We need the piece that stands on the output of an arm's base drive and carries the next joint's coupling. Heights z are from the drive's mounting face, angles from x.

Below is the output hub: face at z = 35, Ø84.9 outside, Ø64 recess. It has eight M4 threads on Ø73, the first at 67.5°, 9.5 deep, and a Ø4 pin at 270° on that circle standing 4 proud. Nothing of ours may go below z = 32.5, where fixed parts and a stop pin pass.

Above, at z = 60, sits a coupling with a Ø33.97 spigot 2 long. Its ten M4 screws lie on Ø44, every 60° from 0° and at 30, 150, 210 and 330°, and reach 6 in. Its Ø4 pin at 270° is kept in this part, 6 deep. A cable with a Ø30.8 connector runs up the middle.

It carries 123 Nm of twist and 123 Nm of tilt. It is part of a moving arm, so weight counts. Ten a year.

The two screw circles differ, Ø73 below and Ø44 above, with only 25 mm between the faces. A thick ring with a floor on top joins them. I turn it from 6061 in two chuckings.

- **Lower screws.** They go in from above, before the coupling covers them, through Ø8 counterbores 20 deep. That leaves a 5 mm web, so an M4 × 12 has 7 mm of thread in the hub. At about 660 N of friction each, eight hold 8 × 660 × 0.0365 = 190 Nm, above the 123.
- **Register.** A Ø85 recess 2 deep drops over the hub. The part ends at z = 33, which clears the stop pin by 0.5.
- **Top.** The floor is 6 thick for the M4 threads, with a Ø34 opening for spigot and connector.
- **Weight.** The inside is hollowed to Ø62. Fourteen Ø8 holes, 22 deep, lighten the ring between the screws; the two places beside the pin stay solid.

CAD program (OpenSCAD, mm):

```openscad
// Column head.

$fn = 96;
eps = 0.01;

// a dowel's hole is reamed this much under in the piece that keeps it, and this much over in the piece that it clocks
tight = 0.02;
dowel_play = 0.04;
dowel_d = 4;
lead = 0.4;  // lead-in chamfer
screw_clear = 4.5;
drill_point = 140;
flange_pcd = 44;
flange_screws = 6;
heavy_angles = [30, 150, 210, 330];  // four more screws from the base to the upper arm: ten hold 145 N m by friction, six hold 87
socket_dowel_angle = 270;
spigot_d = 34;
output_web = 5;  // what is screwed to a hub
output_pilot = 2;
floor_t = 6;

// output face of the drive
hub_pcd = 73;
hub_screws = 8;
track_d = 85;
hub_face = 35;
output_z = hub_face - output_pilot;
hub_start = 90 - 180 / hub_screws;  // no screw lies on the y axis

shell_d = 94;
top = 60;  // the face for the next coupling

head_hollow = 62;
head_counterbore = 8;
head_pocket_depth = 22;

function polar(r, angle) = [r * cos(angle), r * sin(angle)];

function circle_of(pcd, count, start = 0) =
    [for (k = [0 : count - 1]) polar(pcd / 2, start + k * 360 / count)];

heavy_holes = concat(circle_of(flange_pcd, flange_screws),
                     [for (a = heavy_angles) polar(flange_pcd / 2, a)]);
socket_dowel = polar(flange_pcd / 2, socket_dowel_angle);
hub_holes = circle_of(hub_pcd, hub_screws, hub_start);
hub_dowel = polar(hub_pcd / 2, socket_dowel_angle);

// Lightening holes, two between each pair of screws but for those beside the dowel.
head_pockets = [
    for (third = [1, 2])
        for (p = circle_of(hub_pcd, hub_screws, hub_start + third * 120 / hub_screws))
            if (norm(p - hub_dowel) > head_counterbore) p
];

module column_head_section() {
    shell_r = shell_d / 2;
    track_r = track_d / 2;
    spigot_r = spigot_d / 2;
    polygon([
        [track_r, output_z + lead],
        [track_r + lead, output_z],
        [shell_r - 0.5, output_z],
        [shell_r, output_z + 0.5],
        [shell_r, top - 1.5],
        [shell_r - 1.5, top],
        [spigot_r + lead, top],
        [spigot_r, top - lead],
        [spigot_r, top - floor_t],
        [head_hollow / 2, top - floor_t],
        [head_hollow / 2, hub_face],
        [track_r, hub_face]
    ]);
}

// The holes go down from z = 0.
module through_hole(d, depth) {
    translate([0, 0, -depth - eps])
        cylinder(d = d, h = depth + 2 * eps);
}

module counterbore_hole(d) {
    through_hole(d, top - hub_face);
    depth = top - hub_face - output_web;
    translate([0, 0, -depth])
        cylinder(d = head_counterbore, h = depth + eps);
}

module blind_hole(d, depth) {
    point = d / 2 / tan(drill_point / 2);
    rotate_extrude()
        polygon([[0, eps], [d / 2, eps], [d / 2, -depth], [0, -depth - point]]);
}

module on_top(points) {
    for (p = points)
        translate([p[0], p[1], top])
            children();
}

module column_head() {
    difference() {
        rotate_extrude($fn = 288) column_head_section();
        on_top(hub_holes) counterbore_hole(screw_clear);
        on_top(head_pockets) blind_hole(head_counterbore, head_pocket_depth);
        on_top([hub_dowel]) counterbore_hole(dowel_d + dowel_play);
        on_top(heavy_holes) through_hole(4, floor_t);
        on_top([socket_dowel]) through_hole(dowel_d - tight, floor_t);
    }
}

column_head();
```
